- Toothed belt pulley on a cross shaft in a robot's wrist; three per robot, so 600 a year.
- Belts: HTD 5M, 9 mm wide, ratio 1:1. One is 510 mm long on 170 mm centres, the other 490 mm on 160 mm. A back roller takes up 10 mm of each.
- Datum: outer face of the shaft's bearing. The belt's middle runs 16.75 mm outside it.
- The bearing's inner ring is 15.1 mm across; its seal and outer ring must not be touched.
- Shaft: 10 mm, with a 3 × 3 × 16 mm key. It ends 21.5 mm from the datum, with an M4 thread in its end.
- A loose 56 mm disc under that screw guards the belt's outer edge.
- Up to 2.7 N m and 5,200 rpm, 5 to 85 °C.

The belts settle the tooth count: 510 − 10 − 2 × 170 = 160 mm round the two half wraps, which is 32 teeth of 5 mm. The other belt gives the same, so one pulley serves all three places.

It is 22 mm long and stands 0.5 mm proud of the shaft, so the end screw clamps it against the bearing. A 14.8 mm nose touches the inner ring only. The toothed face is 10.5 mm wide for the 9 mm belt. One 56 mm flange is turned on; the open outer side lets the belt slip on before the disc closes it.

At 2.7 N m the key presses the hub with 540 N over about 1.2 × 13 mm, or 35 MPa, which 7075-T6 carries easily at a third of steel's weight. The blank is turned from bar, the grooves are milled and the keyway broached.

Both lips of every groove are rounded to 0.4 mm, as is usual for HTD 5M. Plain 3.2 mm slots would leave them sharp, and they would cut into the roots of the belt's teeth.

The model, in CadQuery:

```python
"""Wrist pulley. Z runs outward along the shaft, and the datum, the bearing's outer face, lies at z = 70."""

import math
import cadquery as cq

EDGE = 0.3

BELT_PITCH = 5
WRIST_TEETH = 32


def pitch_d(teeth):
    return teeth * BELT_PITCH / math.pi


TOOTH_FACE, RIM, GROOVE_W, GROOVE_DEPTH, PITCH_LINE = 10.5, 2, 3.2, 2.2, 0.57
LIP_R, LIP_DIP = 0.4, 0.09  # rounding of the grooves' lips, and how far the tip circle falls away beside a groove
KEYS = {3: (1.8, 1.4), 4: (2.5, 1.8), 5: (3, 2.3)}  # DIN 6885: depth in the shaft and in the hub


def tip_d(teeth):
    return round(pitch_d(teeth) - 2 * PITCH_LINE, 2)


def hub_keyway(bore, key):
    return key, bore / 2 + KEYS[key][1]


WRIST_TIP = tip_d(WRIST_TEETH)
WRIST_RIM = 56
WRIST_SHAFT = 10
SLEEVE_END = 70
WRIST_TRACK = 81.5
WRIST_PULLEY_END = WRIST_TRACK + TOOTH_FACE

# half section (radius, z)
section = [
    (WRIST_SHAFT / 2 + EDGE, SLEEVE_END),
    (14.8 / 2 - EDGE, SLEEVE_END),
    (14.8 / 2, SLEEVE_END + EDGE),
    (14.8 / 2, SLEEVE_END + 1),
    (22 / 2 - EDGE, SLEEVE_END + 1),
    (22 / 2, SLEEVE_END + 1 + EDGE),
    (22 / 2, WRIST_TRACK - RIM),
    (WRIST_RIM / 2 - EDGE, WRIST_TRACK - RIM),
    (WRIST_RIM / 2, WRIST_TRACK - RIM + EDGE),
    (WRIST_RIM / 2, WRIST_TRACK - EDGE),
    (WRIST_RIM / 2 - EDGE, WRIST_TRACK),
    (WRIST_TIP / 2, WRIST_TRACK),
    (WRIST_TIP / 2, WRIST_PULLEY_END - EDGE),
    (WRIST_TIP / 2 - EDGE, WRIST_PULLEY_END),
    (WRIST_SHAFT / 2 + EDGE, WRIST_PULLEY_END),
    (WRIST_SHAFT / 2, WRIST_PULLEY_END - EDGE),
    (WRIST_SHAFT / 2, SLEEVE_END + EDGE),
]
blank = cq.Workplane("XZ").polyline(section).close().revolve(360, (0, 0, 0), (0, 1, 0))

key_width, key_reach = hub_keyway(WRIST_SHAFT, 3)
keyway = cq.Workplane("XY", origin=(0, 0, SLEEVE_END)).box(
    key_reach, key_width, WRIST_PULLEY_END - SLEEVE_END, centered=(False, True, False)
)

# x runs outward from the tip circle; the wide mouth lies outside it, and its inner corners round the lips
half = GROOVE_W / 2
mouth = half + 0.7
outer = GROOVE_DEPTH + 1 - LIP_DIP
lip_x = -LIP_DIP - LIP_R
lip_mid = (lip_x + LIP_R * math.sqrt(0.5), half + LIP_R * (1 - math.sqrt(0.5)))
groove = (
    cq.Workplane("XY", origin=(0, 0, WRIST_TRACK))
    .moveTo(outer, -mouth)
    .lineTo(outer, mouth)
    .lineTo(-LIP_DIP, mouth)
    .lineTo(-LIP_DIP, half + LIP_R)
    .threePointArc(lip_mid, (lip_x, half))
    .lineTo(half - GROOVE_DEPTH, half)
    .threePointArc((-GROOVE_DEPTH, 0), (half - GROOVE_DEPTH, -half))
    .lineTo(lip_x, -half)
    .threePointArc((lip_mid[0], -lip_mid[1]), (-LIP_DIP, -half - LIP_R))
    .lineTo(-LIP_DIP, -mouth)
    .close()
    .extrude(TOOTH_FACE)
)
grooves = (
    cq.Workplane("XY")
    .polarArray(WRIST_TIP / 2, 0, 360, WRIST_TEETH)
    .eachpoint(lambda loc: groove.val().moved(loc))
)

result = blank.cut(keyway).cut(grooves)
```
